Idle wheel at the tail of a tracked pool robot; it turns the track round and carries its share of the weight. Distances run outward from the robot's middle, in mm.
- Track: TPU, inner edge at 165, 35 wide, 3 thick, inner face at radius 33. It runs stretched by 1%, and so pulls the wheel forward all the time. Its guide teeth, 6.5 high, lie from 191 to 196 and need a free path.
- Axle: a fixed plastic stub, 17 across at 166 and tapering 0.5° a side, ending at 192.4 under a 20 mm washer. A shoulder at 166.7, 21 across, keeps the wheel from moving inward.
- A decorative face seats at 197. Its four fingers, 12 wide and 1.8 thick, with outer sides 22.3 from the axis, must hook 0.75 behind a surface at 184.
- Load: 75 N of weight at most, when the robot is set down full of water, and the track's pull besides. In use it turns at about 62 rpm.
- No grease: it runs in chlorinated water with fine sand.
- Quantity: 40,000 a year.

Running wet and without grease on a plastic stub suggests acetal, moulded in one piece with its bearing. The track's two runs, each of 105 mm² and stretched by 1%, pull with about 105 N if the TPU has a modulus of 50 MPa. With 75 N of weight at right angles to that, the axle takes 129 N. The hub is 25 mm long, so this presses on it with only 0.30 MPa. Its bore follows the stub's taper with 0.3 mm of play, and that taper is also the mould's draft.

A 2.5 mm web at 184 joins hub and drum, and has four slots that the face's fingers hook through. Outside it stands a neck of 25.8 mm radius, which passes 0.7 mm under the guide teeth and gives the face its seat at 197.

The drum would be 4.6 mm thick if it were solid out to the track, and would sink as it cooled. It is a thinner ring instead, and 20 ribs, 3.4 mm wide, carry the belt at radius 33. Four ribs inside brace hub and drum.

The part in CadQuery (millimetres):

```python
"""Rear wheel."""

import math
import cadquery as cq

BELT_T, CLEAT_H = 3, 3
REAR_AXLE = (318, 39)
REAR_DRUM = REAR_AXLE[1] - BELT_T - CLEAT_H
WHEEL_IN, WEB_IN, WEB_OUT, DRUM_OUT, WHEEL_OUT = 165.5, 184, 186.5, 190, 197
HUB_IN, HUB_OUT = 167, 192
JOURNAL_D, JOURNAL_PLAY = 17, 0.3
REAR_RIBS = 20
REAR_NECK = 25.8
NECK_WALL = 2.2
FINGERS = 4
REAR_FINGER_W = 12
FINGER_T = 1.8
BARB = 0.85


def tan(degrees):
    return math.tan(math.radians(degrees))


def boss(diameter, start, end, draft=0.6):
    """A round boss or core pin, of that diameter at z = start, narrowing toward z = end."""
    length = abs(end - start)
    cone = cq.Solid.makeCone(diameter / 2, diameter / 2 - length * tan(draft), length,
                             cq.Vector(0, 0, start), cq.Vector(0, 0, math.copysign(1, end - start)))
    return cq.Workplane(obj=cone)


def lead_in(diameter, mouth, way, size=0.5):
    """The chamfer at the mouth of a bore that runs along way (1 or -1)."""
    return boss(diameter + 2 * size + 0.2, mouth - 0.1 * way, mouth + (size + 0.1) * way, 45)


def ribs(count, inner, outer, thickness, start, end, first=0, draft=0.6):
    return (
        cq.Workplane("XY", origin=(0, 0, start))
        .polarArray((inner + outer) / 2, first, 360, count)
        .rect(outer - inner, thickness)
        .extrude(end - start, taper=draft)
    )


def wheel_body(drum_in, drum_out, neck):
    """A wheel: drum, web, and the neck that the white face stands on."""
    bore = neck - NECK_WALL
    return (
        cq.Workplane("XZ")
        .polyline([
            (0, WEB_IN), (drum_in, WEB_IN), (drum_in + 0.25, WHEEL_IN), (drum_out - 0.25, WHEEL_IN),
            (drum_out, DRUM_OUT), (drum_in + 0.1, DRUM_OUT), (drum_in, WEB_OUT),
            (neck, WEB_OUT), (neck - 0.1, WHEEL_OUT), (bore + 0.15, WHEEL_OUT), (bore, WEB_OUT), (0, WEB_OUT),
        ])
        .close()
        .revolve(360, (0, 0, 0), (0, 1, 0))
    )


def finger_reach(neck, width):
    """How far from the axis a white face's fingers stand."""
    return math.sqrt((neck - NECK_WALL - 0.4) ** 2 - (width / 2 + 0.5) ** 2)


def finger_slots(neck, width):
    outer = finger_reach(neck, width) + 0.1
    return ribs(FINGERS, outer - FINGER_T - BARB - 0.3, outer, width + 0.6, WEB_IN - 0.1, WEB_OUT + 0.1, draft=0)


def drum_rib(inner, outer, width):
    """One rib of the drum, narrowing from its outer end toward the inner one."""
    return (
        cq.Workplane(cq.Plane(origin=(0, 0, DRUM_OUT), xDir=(1, 0, 0), normal=(0, 0, -1)))
        .polyline([(inner, -width / 2), (outer, -width / 2 + 0.2), (outer, width / 2 - 0.2), (inner, width / 2)])
        .close()
        .extrude(DRUM_OUT - WHEEL_IN, taper=0.5)
    )


wheel = wheel_body(REAR_DRUM - 4.6, REAR_DRUM - 2.2, REAR_NECK)

rib = drum_rib(REAR_DRUM - 3.4, REAR_DRUM - 0.03, 3.4)
for k in range(REAR_RIBS):
    wheel = wheel.union(rib.rotate((0, 0, 0), (0, 0, 1), 360 * k / REAR_RIBS))

result = (
    wheel
    .union(boss(JOURNAL_D + 5.4, WEB_IN + 1, HUB_IN))
    .union(boss(JOURNAL_D + 5.4, WEB_IN + 1, HUB_OUT))
    .union(ribs(FINGERS, JOURNAL_D / 2 + 2, REAR_DRUM - 3.6, 1.8, WHEEL_IN + 0.5 + WEB_IN - WHEEL_IN, HUB_IN + 2, 180 / FINGERS))
    .cut(boss(JOURNAL_D + JOURNAL_PLAY, HUB_IN - 1, HUB_OUT + 1, draft=0.5))
    .cut(lead_in(JOURNAL_D + JOURNAL_PLAY, HUB_IN, 1))
    .cut(finger_slots(REAR_NECK, REAR_FINGER_W))
)
```
